For the second gear of a servo, 200,000 a year, the awkward neighbour is a fixed dome, 7.0 mm across, on whose top it rides and from which its 1.5 mm steel pin rises; a moulding scar up to 0.5 mm high stands on the dome, outside the middle 3.6 mm. With heights from the dome's top, a 12-tooth pinion (module 0.3, 20 degrees, 0.55 mm thick on the pitch circle) drives it 4.08 times slower from 9.3 mm away, between -3.45 and -1.75, and it drives a 36-tooth wheel (module 0.4, 25 degrees, 0.47 mm thick) 3.6 times slower, on that same far axis, between 2.05 and 4.25. It carries 94 mN m at stall; a wheel turns below it at -3.45, screw heads end at -3.55, a 7.2 mm pinion turns on the far axis from -1.75 to 2.05, and the roof is at 4.4.

The wheel has to run low round the dome and the pinion high above it, so the gear becomes a hat. A 49-tooth wheel forms the brim, a hollow drum covers the dome, and a 10-tooth pinion stands on the roof. The drum is 9.6 mm outside and 7.7 inside. That clears the dome by about 0.35 mm and the neighbouring pinion by 0.9.

Acetal suits the steel pin and moulds in one shot. The pinion takes 94/2.02 = 47 N at stall. On a foot 0.84 mm thick that is about 48 MPa. The wheel's teeth take 94/7.47 = 12.6 N over 1.2 mm. Teeth 0.47 mm thick on the pitch circle would have a 0.62 mm foot; loaded 0.41 mm up, it would see about 68 MPa, 3 over the 65 at which acetal yields. So the teeth are 0.50 mm thick, and their 0.65 mm foot sees about 62 MPa. Against the driving pinion's 0.55 mm teeth that would leave less than 0.01 mm of backlash, so the pinion's designer is asked to thin them to 0.52, which keeps it at 0.04.

Inside the roof a 3.6 mm collar, 0.6 mm high, rides on the dome and holds the rest clear of the scar. The wheel's underside has only 0.25 mm below it, too little for its own gate scars. They sit in three wells, 0.5 mm deep.

The model, in FreeCAD:

```python
"""Second gear. The wheel's underside is at z = 0 and the dome's top at z = 3.2; gear_2_z and dome_z are heights in the servo."""

import math
import FreeCAD as App
import Part
from FreeCAD import Vector

edge_r = 0.3
steep_draft = 1.0
mould_play = 0.1
lead_in = 0.2
# Teeth: count, module, pressure angle, thickness, root_d, tip_d
wheel_2 = (49, 0.3, 20, 0.5, 14.0, 15.3)  # its driving pinion's teeth are to be 0.52 thick
pinion_2 = (10, 0.4, 25, 0.84, 3.35, 5.15)
gear_2_z, wheel_2_t, drum_h, gear_2_h = 28.15, 1.2, 5.0, 7.45
drum_d, drum_wall, drum_roof = 9.6, 0.95, 1.2
pin_bore_d = 1.55
pin_boss_d = 3.6
scar_h = 0.5  # the most that a pin gate's scar stands proud
scar_room = scar_h + mould_play
dome_z = gear_2_z + drum_h - drum_roof - scar_room
gate_2_r = 5.3
gates = 3
well_d = 1.9


def edges_at(part, z):
    """The edges that lie flat at height z."""
    return [e for e in part.Edges if abs(e.BoundBox.ZMin - z) + abs(e.BoundBox.ZMax - z) < 1e-3]


def polar(r, angle):
    return Vector(r * math.cos(angle), r * math.sin(angle), 0)


def drafted(r, height, z):
    """A round boss or core that narrows upwards from radius r at height z."""
    return Part.makeCone(r, r - height * math.tan(math.radians(steep_draft)), height, Vector(0, 0, z))


def gear_outline(teeth):
    """Involute teeth with round roots. A tooth points along +x."""
    z, m, pressure_angle, thickness, root_d, tip_d = teeth
    alpha, half_pitch = math.radians(pressure_angle), math.pi / z
    pitch_r, root_r = m * z / 2, root_d / 2
    base_r, foot_r = pitch_r * math.cos(alpha), root_r + 0.2 * m
    start_r = base_r if base_r > foot_r else foot_r
    flank = []
    for k in range(5):
        r = start_r + (tip_d / 2 - start_r) * (k / 4) ** 1.5
        roll = math.acos(min(base_r / r, 1))
        flank.append((r, thickness / (2 * pitch_r) + math.tan(alpha) - alpha - math.tan(roll) + roll))
    foot = flank[0][1]
    edges = []
    for k in range(z):
        mid = 2 * k * half_pitch
        sides = []
        for side in (-1, 1):
            curve = Part.BSplineCurve()
            curve.interpolate([polar(r, mid + side * half) for r, half in flank])
            side_edges = [curve.toShape()]
            if start_r > foot_r:
                side_edges.append(Part.makeLine(polar(foot_r, mid + side * foot), polar(start_r, mid + side * foot)))
            sides.append(side_edges)
        tip = Part.Arc(*[polar(tip_d / 2, mid + side * flank[-1][1]) for side in (-1, 0, 1)]).toShape()
        root = Part.Arc(polar(foot_r, mid + foot), polar(root_r, mid + half_pitch),
                        polar(foot_r, mid + 2 * half_pitch - foot)).toShape()
        # In order around the outline: up one flank, over the tip, down the other and through the root
        edges += sides[0][::-1] + [tip] + sides[1] + [root]
    return Part.Face(Part.Wire(edges))


gear = gear_outline(wheel_2).extrude(Vector(0, 0, wheel_2_t))

# Hollow drum that covers the dome
drum = drafted(drum_d / 2, drum_h - wheel_2_t, wheel_2_t)
gear = gear.fuse(drum).removeSplitter()
gear = gear.makeFillet(2 * edge_r, edges_at(gear, drum_h))
gear = gear.makeFillet(edge_r, [e for e in edges_at(gear, wheel_2_t) if e.Length > drum_d])
gear = gear.cut(drafted(drum_d / 2 - drum_wall, drum_h - drum_roof, 0))
gear = gear.makeFillet(edge_r, edges_at(gear, drum_h - drum_roof))

pinion = gear_outline(pinion_2).extrude(Vector(0, 0, gear_2_h - drum_h))
pinion.translate(Vector(0, 0, drum_h))
gear = gear.fuse(pinion).removeSplitter()

# Wells sink the gate scars, which pass over the wheel and the screw heads below
for k in range(gates):
    gear = gear.cut(Part.makeCone(well_d / 2, well_d / 2 - mould_play, scar_h,
                                  polar(gate_2_r, 2 * math.pi * k / gates)))

# A collar rides on the dome, clear of its gate scar
collar_base = Vector(0, 0, dome_z - gear_2_z)
gear = gear.fuse(Part.makeCylinder(pin_boss_d / 2, scar_room, collar_base)).removeSplitter()
gear = gear.cut(Part.makeCylinder(pin_bore_d / 2, gear_2_h, collar_base))
gear = gear.cut(Part.makeCone(pin_bore_d / 2 + lead_in, pin_bore_d / 2, lead_in, collar_base))

result = gear
Part.show(result)
```
